We need a part that ties the neighbouring instrument's integration plate to the end foot of a benchtop plate handler, so that the distance between the two machines stays put.

The foot is 11 mm high and stands on the bench, with the base plate on top of it. Its end has a recess 14 mm deep and 101 mm wide, with 4.2 mm radii in the inner corners. The recess floor has two M4 threads, 10 mm deep, 30 mm either side of the middle and 5.5 mm above the bench. The neighbour's plate ends in an upright lip of 1.5 mm sheet, slotted for those screws, which lies against the recess floor.

Nothing may stand out past the foot's end. It is wiped with ethanol. 120 a year.

The lip has to be pressed flat over most of its width, so the part is a straight bar, 92 mm long, held by the foot's two screws. That leaves 4.5 mm at each end, clear of the recess's corner radii.

The bar is 12.5 mm deep. With the 1.5 mm lip behind it, that fills the 14 mm recess and ends flush with the foot. Its height of 8.3 mm leaves 0.7 mm to the base plate and 2 mm to the bench.

The gap is wider below because the neighbour's plate has to run out of the recess under the bar. With 0.7 mm there too, its 1.5 mm sheet would lack 0.8 mm of room; with 2 mm it has 0.5 mm to spare. The bar's lower rear edge has a 2 mm chamfer, to clear a lip bent to an inside radius of up to 2 mm. That leaves 6.3 mm of the rear face's height to press the lip. The counterbores open downward, and the screw heads clear the sheet by 0.5 mm.

The M4 heads sink 4.5 mm into 8 mm counterbores, so they stay inside the bar. This leaves a wall of only 0.8 mm above each head and none below, where the head is level with the underside. The wall carries nothing, since the head presses on the 8 mm of metal beneath it. An M4 x 16 screw then has 6.5 mm of thread in the foot.

It is milled from 6061 aluminium and anodised against the cleaning fluid. The bar's corners have 2 mm radii.

CAD program (OpenSCAD, mm):

```openscad
// Tie clamp. Clamps the integration plate of the next instrument into the foot's recess.
// Drawn on its back: z points out of the recess and y up. The screw heads seat at z = 0, and y = 0 lies 5.5 mm above the bench.

$fn = 96;

RECESS = 14;
TIE_SCREW_Y = 30;
UNDERSIDE = -3.5;  // 2 mm above the bench: the neighbour's 1.5 mm plate runs out below
CLEAR = 4.5;  // M4 clearance hole
CAP = 7;      // M4 cap screw head
eps = 0.01;

module box(x0, x1, y0, y1, low, high, r) {
    translate([0, 0, low])
        linear_extrude(high - low)
            offset(r = r) offset(delta = -r)
                translate([x0, y0]) square([x1 - x0, y1 - y0]);
}

// For cap screws whose heads seat at z = 0.
module counterbore(depth, sunk) {
    translate([0, 0, -depth]) cylinder(d = CLEAR, h = depth + eps);
    cylinder(d = CAP + 1, h = sunk + eps);
}

// Along the lower rear edge, clear of the bend in the neighbour's lip.
module chamfer(size) {
    y = UNDERSIDE;
    z = 6 - RECESS;
    translate([-50, 0, 0]) rotate([90, 0, 90])
        linear_extrude(100)
            polygon([[y - 1, z - 1], [y + size + 1, z - 1], [y - 1, z + size + 1]]);
}

difference() {
    box(-46, 46, UNDERSIDE, 4.8, 6 - RECESS, 4.5, 2);
    chamfer(2);
    for (s = [1, -1])
        translate([s * TIE_SCREW_Y, 0, 0]) counterbore(RECESS, 4.5);
}
```
